Two parallel rods carry a sideways-moving slider on a lifting machine. One of these runs on each rod; 200 a year. All positions are from its own middle.

- Rod: 40 mm, chromed.
- Bushes: one bronze bush at each end, 46 mm outside, 30 mm long, with a flange 55 mm across and 4 mm thick that rests on the end face.
- Slider: two 15 mm steel cheeks with 60.3 mm holes, inner faces 95 mm each side. They are welded to this part.
- Travel: 75 mm each way. The frame that holds the rod begins 260 mm each side of mid-travel.
- Load: 18 kN across the rod, shared by the bushes. The rod bends less the further apart they stand.
- Grease from an M6 nipple at the front must reach both bushes. Outdoors.

Welding to the cheeks comes first here, because it distorts. I start from thick S355 tube, 60 mm outside and 43 mm inside, and bore the two 46 mm bush seats only after the slider is welded. They then line up whatever the heat has done.

The length is 252 mm. Each end stands 16 mm outside its cheek, so there is room for the weld and the bushes sit almost under the cheeks. At the end of travel, with the 4 mm flange, 55 mm remain to the frame.

Spreading the bushes this far keeps the rod's bending down: each 9 kN acts about 113 mm from the middle, towards the rod's supports.

Each seat is 31 mm deep for a 30 mm bush, so the flange lands before the bush bottoms. Between them the 43 mm bore leaves 1.5 mm round the rod. This is the grease chamber, fed through one 6 mm hole in the middle.

The model, in build123d:

```python
"""Guide tube; z runs along the rod, and -x points to the machine's front."""

from functools import cache
from build123d import *

ROD_D = 40
GUIDE_D = 60
GUIDE_L = 252
BUSH_D = 46
BUSH_L = 30
LEFT = (-1, 0, 0)
ON_BASE = (Align.CENTER, Align.CENTER, Align.MIN)


def bar_from(start, way, d, length, mode=Mode.ADD):
    with Locations(Plane(start, z_dir=way)):
        Cylinder(d / 2, length, align=ON_BASE, mode=mode)


def turned(*profile):
    """Revolves a half section of (diameter, z) about Z."""
    with BuildSketch(Plane.XZ) as sketch:
        Polygon(*[(d / 2, z) for d, z in profile], align=None)
    revolve(sketch.sketch, Axis.Z)


def bush_tube(length):
    """Tube with a seat for a bronze bush at each end, bored after welding; a nipple feeds grease to the room between them."""
    bore, half, seat = ROD_D + 3, length / 2, length / 2 - BUSH_L - 1
    end = [(bore, seat), (BUSH_D, seat), (BUSH_D, half - 0.5), (BUSH_D + 1, half), (GUIDE_D, half)]
    with BuildPart() as part:
        turned(*end, *[(d, -z) for d, z in reversed(end)])
        bar_from((0, 0, 0), LEFT, 6, GUIDE_D, Mode.SUBTRACT)
    return part.part


@cache
def make_guide_tube():
    return bush_tube(GUIDE_L)


result = make_guide_tube()
```
